Users of a small robot arm bolt their grippers to this part, whose outer face follows ISO 9409-1-50-4-M6: Ø63, four M6 threads on a 50 mm circle at 45°, a Ø6 H7 pin hole on that circle at 0°, and a Ø31.5 H7 centring recess, with recess and pin hole within 0.02 mm of position. On its other side it rests only on a force sensor's Ø23 hub, which has a Ø5.96 spigot 2 mm long, three M4 threads on a 16 mm circle at 60°, 180° and 300°, and two pressed 3 mm pins at 120° and 240° on the same circle. The sensor's rim lies 0.7 mm behind the flange, with a soft foam seal between. The tool's load reaches 12 N m in tilt or twist. Tools are changed often. 4,000 a year.

Standard face and small hub together fix the layout; the depth is what remains to be chosen. The screws to the hub must lie inside the centring recess, with their heads out of the tool's way. So the recess is 6.2 mm deep, and three countersunk M4 screws sit 0.2 mm below its floor. The floor is 3.5 mm thick, which leaves 1.65 mm under the countersinks. The whole flange is 9.7 mm thick. M6 threads right through it would be a hazard: a gripper's screw that reaches in more than 9.7 + 0.7 = 10.4 mm would go through the seal and press on the sensor's rim, and the sensor would no longer feel the tool's full load. So the threads end 7 mm from the tool face, and only the 5 mm tapping drill goes on through. A screw that is too long jams there, with its gripper still loose, before it reaches the rim.

The hub is small, so its fasteners work hard. Tilt loads an M4 screw with 12,000 / (1.5 × 8) = 1,000 N. Twist goes through the two pins, 13.9 mm apart, at 12,000 / 13.9 = 860 N each, not through the screws. The pins also let the flange go on one way only.

7075-T6 gives strong threads for frequent tool changes. The part is turned from bar, then drilled, tapped and reamed on the mill, and anodised. The mill also bores the recess to size, in the same clamping as the pin hole, which is milled to 5.8 mm before it is reamed: a second chucking, or a reamer that follows a wandering drill, would miss the 0.02 mm.

The part in CadQuery (millimetres):

```python
"""Tool flange."""

import math
import cadquery as cq

SUNK_HEAD = {3: 5.6, 4: 7.5, 6: 11}  # DIN 965
SINK = 0.2  # countersunk heads lie so far under the face
PIN_PRESS = 0.02  # the holes for the hub's pins are so much wider than the pins, so that the flange slides on
LEAD_IN = 0.4
KEY_D = 3
TOOL_D, TOOL_CIRCLE, TOOL_RECESS, TOOL_RECESS_DEPTH, TOOL_PIN, TOOL_FLANGE_T = 63, 50, 31.5, 6.2, 6, 9.7
TOOL_THREAD, TOOL_DRILL = 7, 5  # the M6 threads end so far from the tool face, so that a long screw jams before it reaches the sensor's rim
SENSOR_SPIGOT = 6
HUB_CIRCLE = 16
HUB_SCREW = 4


def polar(r, angle):
    return r * math.cos(math.radians(angle)), r * math.sin(math.radians(angle))


def circle_of(r, count, first=0):
    return [polar(r, first + 360 * k / count) for k in range(count)]


HUB_HOLES = circle_of(HUB_CIRCLE / 2, 3, 60)
HUB_DOWELS = circle_of(HUB_CIRCLE / 2, 3)[1:]  # they carry the flange's torque, and let it go on one way only
TOOL_HOLES = circle_of(TOOL_CIRCLE / 2, 4, 45)


def tool_flange_outline():
    r, recess, bore = TOOL_D / 2, TOOL_RECESS / 2, SENSOR_SPIGOT / 2
    return [(recess + LEAD_IN, 0), (r - 0.5, 0), (r, 0.5), (r, TOOL_FLANGE_T - 0.3), (r - 0.3, TOOL_FLANGE_T), (bore + LEAD_IN, TOOL_FLANGE_T),
            (bore, TOOL_FLANGE_T - LEAD_IN), (bore, TOOL_RECESS_DEPTH), (recess, TOOL_RECESS_DEPTH), (recess, LEAD_IN)]


# all holes are drilled upwards, from the underside or from the recess's floor
underside = cq.Workplane(cq.Plane(origin=(0, 0, 0), xDir=(1, 0, 0), normal=(0, 0, -1)))
recess_floor = underside.workplane(offset=-TOOL_RECESS_DEPTH)

result = (
    cq.Workplane("XZ")
    .polyline(tool_flange_outline())
    .close()
    .revolve(360, (0, 0, 0), (0, 1, 0))
    .copyWorkplane(underside)
    .pushPoints(TOOL_HOLES)
    .hole(TOOL_DRILL)
    .pushPoints(TOOL_HOLES)
    .hole(6, TOOL_THREAD)
    .pushPoints([(TOOL_CIRCLE / 2, 0)])
    .hole(TOOL_PIN)
    .pushPoints(HUB_DOWELS)
    .hole(KEY_D + PIN_PRESS)
    .copyWorkplane(recess_floor)
    .pushPoints(HUB_HOLES)
    .cskHole(HUB_SCREW + 0.2, SUNK_HEAD[HUB_SCREW] + 2 * SINK, 90)
)
```
